The back of a hand-held drone controller must close the case, clamp the circuit board and hold the battery; 100,000 are needed a year. With x from the middle to the user's right, y from the lower edge and depth from the seam with the front shell, the half outline has corners at (72, 0), (72, 113.5), (46, 122.6), (30, 122.2) and (24.4, 117.4) mm with radii of 22, 4, 6, 2 and 2 mm, the board's back is 2.2 mm deep, and 1.7 x 8 mm screws go into the front shell at (±60.5, 15), (±61, 75) and (±20, 106). The cell, 40 x 30 x 5 mm, is centred at y 50, a buzzer at (-34, 40), sticks pressed with about 10 N at (±43, 94) and keys near (±61, 50); half openings are needed in the lower edge for a USB plug (x 0, 11.4 mm wide, 3.2 mm deep) and a card (x -26, 13 mm wide, 2 mm deep), and in the upper corners for shoulder keys that lie between x ±36 and ±68 and reach 3 mm deep, all within 15 mm of depth.

This shell is mostly a tray with things standing in it. ABS, moulded with a 1.5 mm wall, suits a case that is dropped, and a straight pull makes all of it.

It is 11 mm deep. The cell takes 5 mm of the 9.5 mm inside, and 2.3 mm stays free between it and the board. A frame 2.5 mm high, with 0.3 mm of play a side, keeps the cell from sliding, and adhesive film between cell and floor keeps it from lifting and knocking against the board.

Six bosses rise to the board and press it against the front shell. The screws' heads sit in 3.6 mm wells under 1.8 mm of plastic, so an 8 mm screw reaches 5 mm beyond the board. Four ribs, 10 x 1.3 mm, back the board under the sticks and near the keys at (±61, 50); 10 N on one is under 1 MPa.

The notches in the rim lean 3°, because the mould's halves shut on each other there. Five 1.3 mm holes let the buzzer out.

CAD program (CadQuery, mm):

```python
"""Controller rear shell.

x runs to the user's right, y toward the top edge and z toward the user.
The seam is at z = -13, so a depth d from the seam is z = -13 - d.
"""

import math
import cadquery as cq

FINE = 0.6
SHUT = 3

SCREW_CLEAR = 1.9
SCREW_HEAD = 3.6  # the counterbore
PAD_WALL = 1.5
PAD_SEAM = -13
PAD_BACK = -24
PAD_PLAN = [(72, 0, 22), (72, 113.5, 4), (46, 122.6, 6), (30, 122.2, 2), (24.4, 117.4, 2)]
STICK = (43, 94)
SCREEN_KEY_AT = (60.8, 43)
SHOULDER_KEY = [(36, 121.4), (46.5, 121.6), (66.5, 114), (68, 117.4, 1), (48.5, 125.2, 3), (37, 125, 1)]
SHOULDER_KEY_Z = (-16, -7)
BUZZER, SOUND_HOLE, SOUND_PITCH = (-34, 40), 1.3, 2.6
PAD_BOARD_Z, PAD_BOARD_T = -14, 1.2  # its upper face
PAD_SCREWS, PAD_SCREW_SEAT = [(60.5, 15), (61, 75), (20, 106)], -17
PAD_CELL, PAD_CELL_Y = (40, 30, 5), 50
USB_PLUG, CARD_X, CARD_SLOT = (11.4, 7), -26, (13, 4)  # openings for a USB micro-B plug and a microSD card


def whole(half):
    """An outline from its right half."""
    return [*half, *((-c[0], *c[1:]) for c in reversed(half))]


def oblong(x, y, w, l):
    return [(x + i * w / 2, y + j * l / 2) for i, j in ((1, -1), (1, 1), (-1, 1), (-1, -1))]


def tan(angle):
    return math.tan(math.radians(angle))


def sides(points):
    """Each point on the left, and its twin on the right."""
    return [(s * x, y) for x, y in points for s in (1, -1)]


def outline(corners, level, inset=0):
    """A wire from corners (x, y, radius), moved in by inset, at that level."""
    points = [cq.Vector(c[0], c[1], level) for c in corners]
    if sum(a.x * b.y - a.y * b.x for a, b in zip(points, points[1:] + points[:1])) < 0:
        points, corners = points[::-1], corners[::-1]
    runs = []
    for k, p in enumerate(points):
        a = (p - points[k - 1]).normalized()
        b = (points[(k + 1) % len(points)] - p).normalized()
        mitre = cq.Vector(-a.y - b.y, a.x + b.x, 0) * (1 / (1 + a.dot(b)))
        turn = math.copysign(1, a.cross(b).z)
        p = p + mitre * inset
        if len(corners[k]) > 2 and corners[k][2]:
            r = max(corners[k][2] - turn * inset, 0.2)
            centre = p + mitre * (turn * r)
            runs.append([centre - v * (turn * r) for v in (cq.Vector(-a.y, a.x, 0), mitre.normalized(), cq.Vector(-b.y, b.x, 0))])
        else:
            runs.append([p])
    edges = []
    for run, after in zip(runs, runs[1:] + runs[:1]):
        if len(run) > 1:
            edges.append(cq.Edge.makeThreePointArc(*run))
        if (run[-1] - after[0]).Length > 1e-6:
            edges.append(cq.Edge.makeLine(run[-1], after[0]))
    return cq.Wire.assembleEdges(edges)


def prism(corners, start, end, draft=FINE, inset=0):
    """A drafted extrusion from one level to another; it narrows toward the end."""
    return cq.Solid.makeLoft([outline(corners, start, inset), outline(corners, end, inset + abs(end - start) * tan(draft))], True)


def post(at, d, start, end):
    """A round boss or bore, d across at its start; it widens down toward the end."""
    high = start - end
    return cq.Solid.makeCone(d / 2, d / 2 + high * tan(FINE), high, cq.Vector(*at, start), cq.Vector(0, 0, -1))


def pad_rear(inset=0):
    plan, knee = whole(PAD_PLAN), PAD_BACK + 2 + inset / 2
    lean = inset + (PAD_SEAM - knee) * tan(FINE)
    return cq.Solid.makeLoft(
        [outline(plan, PAD_SEAM, inset), outline(plan, knee, lean), outline(plan, PAD_BACK + inset, lean + knee - PAD_BACK - inset)],
        True,
    )


floor, under = PAD_BACK + PAD_WALL, PAD_BOARD_Z - PAD_BOARD_T
shell = cq.Workplane(obj=pad_rear()).cut(cq.Workplane(obj=pad_rear(PAD_WALL)))

for at in sides(PAD_SCREWS):
    shell = shell.union(cq.Workplane(obj=post(at, SCREW_HEAD + 2.4, under, floor)))
for at in sides(PAD_SCREWS):
    shell = shell.cut(cq.Workplane(obj=post(at, SCREW_HEAD, PAD_SCREW_SEAT, PAD_BACK)))
shell = shell.cut(
    cq.Workplane("XY", origin=(0, 0, under))
    .pushPoints(sides(PAD_SCREWS))
    .circle(SCREW_CLEAR / 2)
    .extrude(PAD_SCREW_SEAT - under)
)

# the cell's pocket, and ribs that back the board under the sticks and near the keys
cell = cq.Workplane("XY", origin=(0, PAD_CELL_Y, floor))
pocket = cell.rect(PAD_CELL[0] + 0.6, PAD_CELL[1] + 0.6).extrude(3).edges("|Z").fillet(0.5)
rim = (
    cq.Workplane("XY", origin=(0, PAD_CELL_Y, floor))
    .rect(PAD_CELL[0] + 3.2, PAD_CELL[1] + 3.2)
    .extrude(2.5)
    .edges("|Z")
    .fillet(1.8)
    .cut(pocket)
)
shell = shell.union(rim)
for at in sides([STICK, (SCREEN_KEY_AT[0], SCREEN_KEY_AT[1] + 6.5)]):
    shell = shell.union(cq.Workplane(obj=prism(oblong(*at, 10, 1.3), floor, under)))

# openings at the seam for the shoulder keys
key_end = SHOULDER_KEY_Z[0] - 0.3
for notch in (
    prism(SHOULDER_KEY, PAD_SEAM, key_end, SHUT, -0.65),
    prism([(35.6, 117), (66, 110), (66.8, 115), (46, 123), (35.6, 123)], PAD_SEAM, key_end, SHUT, -0.25),
):
    shell = shell.cut(cq.Workplane(obj=notch)).cut(cq.Workplane(obj=notch.mirror("YZ")))

# the lower halves of the openings for the USB plug and the memory card
for x, (w, h), middle in ((0, USB_PLUG, 1.3), (CARD_X, CARD_SLOT, 1)):
    notch = prism(oblong(x, 0, w, 6), PAD_SEAM, PAD_BOARD_Z + middle - h / 2, SHUT, -0.15)
    shell = shell.cut(cq.Workplane(obj=notch))

shell = shell.cut(
    cq.Workplane("XY", origin=(*BUZZER, floor))
    .pushPoints([(0, 0), (SOUND_PITCH, 0), (0, SOUND_PITCH), (-SOUND_PITCH, 0), (0, -SOUND_PITCH)])
    .circle(SOUND_HOLE / 2)
    .extrude(PAD_BACK - floor)
)

result = shell
```
